Two shafts meet end to end in a brush drive and will never be perfectly in line. Please design the loose piece between them, which should pass torque and nothing else.

Measure downward from the gearhead's mounting face.
- The gearhead's boss ends at 2 mm. Its 6 mm shaft continues through the piece and has a 2.5 mm spring pin across it at 5 mm. The pin is 16 mm long, up to 2.9 mm thick before fitting, and is pressed in after the piece is in place.
- The driven hub is of bare 6061 aluminium. It has a tongue 3.9 mm wide and 14.4 mm long, from 5.2 down to its shoulder at 8.1. The tongue is split by a 7 mm bore.
- The surrounding hole is 18 mm wide.

Peak torque is 1.2 N m at 160 rpm. Some damp, no regular greasing. Slight backlash does no harm. Nine a year.

An Oldham coupling suits this: a ring that slides along the pin in one direction and along the tongue in the other, so an offset between the shafts produces no side load.

The ring is 17 mm across with a 7 mm bore, which leaves 0.5 mm of float both around the shaft and inside the 18 mm hole. It is 5.3 mm high, with 0.4 mm free above and below.

A 4 mm slot, 2.9 mm deep, takes the tongue with 0.1 mm of play. The pin's hole runs square to it and is 3.1 mm wide. A 2.9 mm hole would leave the thickest spring pin no play, and its ends, which the shaft doesn't squeeze, might bind where they should slide; 3.1 mm gives even that pin 0.2 mm. The two features overlap in height, which keeps the ring short.

At 1.2 N m each end of the pin pushes with about 100 N, or roughly 9 MPa. Each half of the tongue takes about 120 N, or roughly 14 MPa. Phosphor bronze bears both and slides well on the pin. The bare aluminium tongue is the weaker partner: bronze corrodes it in damp and wears it when dry. Coat slot and tongue with waterproof grease at assembly, and check the tongue for wear whenever the drive is opened. The ring is milled and drilled from bar.

The part in build123d (millimetres):

```python
"""Coupling ring. z runs up; the gearhead's mounting face lies at z = 73."""

from math import radians, tan
from typing import NamedTuple
from build123d import *

LEAD_IN = 0.3
M2_5, M3, M4 = 2.5, 3, 4
PITCH = {M2_5: 0.45, M3: 0.5, M4: 0.7}
DRILL_POINT, REAM_STOCK = 118, 0.2
HUB_TOP = 67.8
HUB_BORE_D = 7
COUPLING_D = 17
COUPLING_H = 5.3
COUPLING_ROOM = 0.4
COUPLING_SLOT = 4
TONGUE_H = 2.9
CROSS_PIN_FREE = 2.9  # the spring pin's largest free size; its ends stay nearly so thick
CROSS_PIN_PLAY = 0.2  # lets the ring slide on them
CROSS_PIN_DROP = 5
MOTOR_PLATE_Z, MOTOR_PLATE_T = 67, 6
GEARHEAD_Z = MOTOR_PLATE_Z + MOTOR_PLATE_T


class Bore(NamedTuple):
    """A drilled hole. kind: through, blind, tap (blind), tap through, ream, blind ream, or seat (milled, with a flat floor)."""
    at: tuple
    along: tuple
    d: float
    depth: float
    kind: str = "through"
    sink: float = 0

    @property
    def drill_d(self):
        return self.d - (PITCH[self.d] if "tap" in self.kind else REAM_STOCK if "ream" in self.kind else 0)

    @property
    def blind(self):
        return self.kind in ("blind", "tap", "blind ream")

    @property
    def drill_depth(self):
        return self.depth + (1.6 * PITCH[self.d] if self.kind == "tap" else 0.6 if self.kind == "blind ream" else 0)


def mouth(hole):
    """A hole's mouth, with z pointing out of the piece."""
    return Plane(hole.at, z_dir=-Vector(hole.along)).location


def drill(holes):
    """Cuts holes in the piece that is being built."""
    hanging = dict(align=(Align.CENTER, Align.CENTER, Align.MAX), mode=Mode.SUBTRACT)
    for shape in dict.fromkeys(hole[2:] for hole in holes):
        alike = [hole for hole in holes if hole[2:] == shape]
        hole, r = alike[0], alike[0].drill_d / 2
        with Locations(*map(mouth, alike)):
            Cylinder(hole.d / 2, hole.depth, **hanging)
            if hole.sink:
                Cone(hole.d / 2, hole.sink / 2, (hole.sink - hole.d) / 2, **hanging)
            if hole.blind:
                Cylinder(r, hole.drill_depth, **hanging)
                with Locations((0, 0, -hole.drill_depth)):
                    Cone(0, r, r / tan(radians(DRILL_POINT / 2)), **hanging)


COUPLING_HOLE = Bore((COUPLING_D / 2, 0, GEARHEAD_Z - CROSS_PIN_DROP), (-1, 0, 0), CROSS_PIN_FREE + CROSS_PIN_PLAY, COUPLING_D)


def ring(r0, r1, z0, z1, mode=Mode.ADD):
    with BuildSketch(Plane.XY.offset(z0), mode=Mode.PRIVATE) as section:
        Circle(r1)
        if r0:
            Circle(r0, mode=Mode.SUBTRACT)
    extrude(section.sketch, z1 - z0, mode=mode)


def block(length, width, z0, z1, at=(0, 0), corner=0, mode=Mode.ADD):
    with BuildSketch(Plane.XY.offset(z0), mode=Mode.PRIVATE) as section:
        with Locations(at):
            RectangleRounded(length, width, corner) if corner else Rectangle(length, width)
    extrude(section.sketch, z1 - z0, mode=mode)


TONGUE_Z = HUB_TOP - TONGUE_H
COUPLING_Z = TONGUE_Z + COUPLING_ROOM

# An Oldham coupling's middle: it slides along the gearhead's cross pin and, square to it, along the hub's tongue,
# so that only torque passes between the two shafts
with BuildPart() as coupling:
    ring(HUB_BORE_D / 2, COUPLING_D / 2, COUPLING_Z, COUPLING_Z + COUPLING_H)
    block(COUPLING_SLOT, 2 * COUPLING_D, COUPLING_Z, COUPLING_Z + TONGUE_H, mode=Mode.SUBTRACT)
    chamfer(coupling.edges().group_by(Axis.Z)[0], LEAD_IN)
    drill([COUPLING_HOLE])

result = coupling.part
```
